- This is the upper shin of a robot's leg: a servo in the thigh turns it about the knee, and a foot hangs below.
- Datum: the knee axis, y along it, z up the shin, x outward.
- Thigh: 45.2 thick, centred. Its end sweeps a radius of 20.4. It stands on the inward side or above, at 52 to 172 degrees to the shin.
- Horn: seated at y = -26.2, with a 9 mm hub and an M3 screw 20 below the axis.
- Pivot bearing: 8 mm outside, 4 wide, in the other side, standing 1 proud of y = 26.2. It must slide before it is bonded.
- Foot bracket: 46.4 wide, between the sides, held by M3 bolts along y at x = 15 and -15, z = -58.5. The foot's face is at z = -68.
- Torque: 4.4 N m at stall.
- Dusty hall; 30 a year.

The thigh needs a fork round it that is open inward and at the top. I print it in nylon as two cheeks joined by a front wall, built on one cheek.

The cheeks are 3 mm thick, with inner faces at 23.2 mm, and leave 0.6 mm beside the thigh. The front wall's inner face is 22 mm from the axis, so the thigh's end passes with 1.6 mm to spare. The wall runs from 44 mm below the axis to 10 mm above it.

At stall the horn screw pushes with 4.4 N m / 20 mm = 220 N. A thread cut in nylon would wear, so the hole takes a 4 mm metal insert: 220 / (4 x 3) = 18 MPa on the cheek. The bearing's seat is reamed to 8.03 mm, so that the bearing slides until it is bonded.

The bolt heads sit in recesses 1 mm deep. Windows 36 mm wide, above the axis and above the foot, and two slots a side take out nylon.

CAD program (FreeCAD, mm):

```python
"""Knee housing."""

import FreeCAD as App
import Part
from FreeCAD import Vector

M3_FREE = 3.4
INSERT_D = 4
POCKET = 0.2  # play of the horn's hub in its hole, on the diameter
LEAD_IN = 0.4
HUB_D = 9
HORN_REACH = 20
FORK = 26.2  # from the middle to a fork's outer faces
BEARING_D = 8
BEARING_SEAT = BEARING_D + 0.03
KNEE_W, KNEE_TOP, KNEE_BOTTOM, CHEEK_T, KNEE_R = 50, 30, -68, 3, 7
FRONT_Z, LOOP, LOOP_Z = (-44, 10), (36, 12), 18
SIDE_SLOT, SIDE_SLOT_AT, LOW_WINDOW, LOW_WINDOW_Z = (23, 5), (18.5, -12.5), (36, 13), -37.5
FOOT_SQUARE = 30
SIDE_BOLT_Z = -58.5
SIDE_BOLT_SEAT = (7.5, 1)
FOOT_BLEND = 2


def block(x, y, z):
    """A box between two values on each axis."""
    return Part.makeBox(x[1] - x[0], y[1] - y[0], z[1] - z[0], Vector(x[0], y[0], z[0]))


def both(size):
    return -size / 2, size / 2


def cross_bore(d, y0, y1, at):
    """Cylinders along y, at (x, z)."""
    return [Part.makeCylinder(d / 2, abs(y1 - y0), Vector(x, min(y0, y1), z), Vector(0, 1, 0)) for x, z in at]


def window(size, z, r):
    """A rounded opening through both cheeks."""
    low, high = both(size[1])
    opening = block(both(size[0]), both(2 * FORK), (z + low, z + high))
    return opening.makeFillet(r, [e for e in opening.Edges if abs(e.CenterOfMass.y) < 0.01])


def slot(size, x, z):
    """An upright slot through both cheeks."""
    r = size[1] / 2
    h = size[0] / 2 - r
    a = Vector(x - r, -FORK, z - h)
    b = Vector(x + r, -FORK, z - h)
    c = Vector(x + r, -FORK, z + h)
    d = Vector(x - r, -FORK, z + h)
    wire = Part.Wire([
        Part.Arc(a, Vector(x, -FORK, z - h - r), b).toShape(),
        Part.LineSegment(b, c).toShape(),
        Part.Arc(c, Vector(x, -FORK, z + h + r), d).toShape(),
        Part.LineSegment(d, a).toShape(),
    ])
    return Part.Face(wire).extrude(Vector(0, 2 * FORK, 0))


SIDE_BOLTS = [(x, SIDE_BOLT_Z) for x in both(FOOT_SQUARE)]


def make_knee_housing():
    """Two looped cheeks and a front wall; origin on the knee axis."""
    height = (KNEE_BOTTOM, KNEE_TOP)
    housing = block(both(KNEE_W), both(2 * FORK), height)
    housing = housing.makeFillet(KNEE_R, [e for e in housing.Edges
                                          if abs(e.CenterOfMass.y) < 0.01 and e.CenterOfMass.z > KNEE_TOP - 0.1])
    housing = housing.makeFillet(2, [e for e in housing.Edges
                                     if abs(e.CenterOfMass.y) < 0.01 and e.CenterOfMass.z < KNEE_BOTTOM + 0.1])
    openings = [window(LOOP, LOOP_Z, 3), window(LOW_WINDOW, LOW_WINDOW_Z, 3)]
    openings += [slot(SIDE_SLOT, s * SIDE_SLOT_AT[0], SIDE_SLOT_AT[1]) for s in (-1, 1)]
    openings += cross_bore(M3_FREE, -FORK, FORK, SIDE_BOLTS)
    openings += cross_bore(2, -FORK, FORK, [(0, SIDE_BOLT_Z)])
    housing = housing.cut(openings)

    front = block((-KNEE_W, KNEE_W), both(2 * FORK), height)
    front = front.makeFillet(FOOT_BLEND + 0.5, [e for e in front.Edges
                                                if abs(e.CenterOfMass.x) < 0.01 and e.CenterOfMass.z < KNEE_BOTTOM + 0.1])
    housing = housing.common(front)

    inside = both(2 * (FORK - CHEEK_T))
    housing = housing.cut(block((-KNEE_W, KNEE_W), inside, (KNEE_BOTTOM - 1, KNEE_TOP + 1)))
    wall = block((KNEE_W / 2 - CHEEK_T, KNEE_W / 2), inside, FRONT_Z)
    housing = housing.fuse(wall).removeSplitter()

    # the long upright edges at the front
    housing = housing.makeFillet(1.2, [e for e in housing.Edges
                                       if e.Length > KNEE_W
                                       and e.CenterOfMass.x > KNEE_W / 2 - 0.1
                                       and abs(e.CenterOfMass.y) > FORK - 0.1])

    bores = []
    for side in (1, -1):
        bores += cross_bore(SIDE_BOLT_SEAT[0], side * FORK, side * (FORK - SIDE_BOLT_SEAT[1]), SIDE_BOLTS)
    bores += cross_bore(HUB_D + POCKET, -FORK, 0, [(0, 0)])
    bores += cross_bore(INSERT_D, -FORK, 0, [(0, -HORN_REACH)])
    bores += cross_bore(BEARING_SEAT, 0, FORK, [(0, 0)])
    housing = housing.cut(bores)
    lead_in = Part.makeCone(BEARING_SEAT / 2, BEARING_SEAT / 2 + LEAD_IN, LEAD_IN,
                            Vector(0, FORK - LEAD_IN, 0), Vector(0, 1, 0))
    return housing.cut(lead_in)


result = make_knee_housing()
Part.show(result)
```
